- Seal between two CF40 flanges on an ultra-high-vacuum chamber, replaced each time the joint is opened.
- Both flanges are stainless steel. Each has a recess 48.3 mm across, and in it a knife edge on a 41.9 circle, with its tip 0.65 under the flange's face. Inside the edge the recess is 1.2 deep.
- Each edge should sink in by 0.2, and the steel faces must not touch.
- Six M6 screws at 8 N m press the flanges together with about 40 kN.
- Units as wide as the port's 34.9 bore are passed through the joint; leave them room.
- Baked at up to 200 °C. No rubber or plastic.
- 200 a year for new chambers, and spares.

The seal has to flow under a steel edge and survive the bake, so it is a flat ring of oxygen-free copper, cut from 2 mm sheet. The screws press each edge with 40 kN / (π x 41.9) = 300 N per mm.

**Thickness.** The two tips lie 0.65 deep and each bites 0.2. With 2 mm of copper the faces then stop 2 - 2 x 0.85 = 0.3 apart, so all the force stays on the seal. At 1.7 mm steel would already meet steel.

**Outside.** 48.15 fits the recess with 0.15 of play. The recess wall centres the ring, and holds the copper as the edges push it outward.

**Bore.** 37 leaves over 2 mm of copper inside the knife edge, where the displaced metal rises by about 0.18. The recess has 0.35 of room for it. The bore also stays 1 mm a side clear of anything that passes the port.

The model, in CadQuery:

```python
"""Gasket CF40, drawn as tightened: both knife edges have sunk in, and the copper has risen inside them.
It is made as a flat ring, 48.15 outside, 37 inside and 2 thick, without the grooves and ridges."""

from math import radians, tan
import cadquery as cq

recess, knife, gasket_bore = 48.3, 41.9, 37
KNIFE_TIP = 0.1
KNIFE_FLANK = 20
KNIFE_BACK = 70
GASKET_T, GASKET_PLAY, BITE, PILE_UP = 2, 0.15, 0.2, 0.18


def profile(*corners):
    """Half section of a turned piece, from (diameter, z) corners."""
    return cq.Workplane("XZ").polyline([(d / 2, z) for d, z in corners]).close()


outer = knife + 2 * BITE / tan(radians(KNIFE_FLANK))
back = knife - 2 * KNIFE_TIP
inner = back - 2 * BITE / tan(radians(KNIFE_BACK))
ridge = (outer - inner + 2 * KNIFE_TIP) * BITE / PILE_UP

bottom = [
    (gasket_bore, 0),
    (inner - ridge, 0),
    (inner - ridge / 2, -PILE_UP),
    (inner, 0),
    (back, BITE),
    (knife, BITE),
    (outer, 0),
    (recess - GASKET_PLAY, 0),
]
top = [(d, GASKET_T - z) for d, z in reversed(bottom)]

result = profile(*bottom, *top).revolve(360, (0, 0, 0), (0, 1, 0))
```
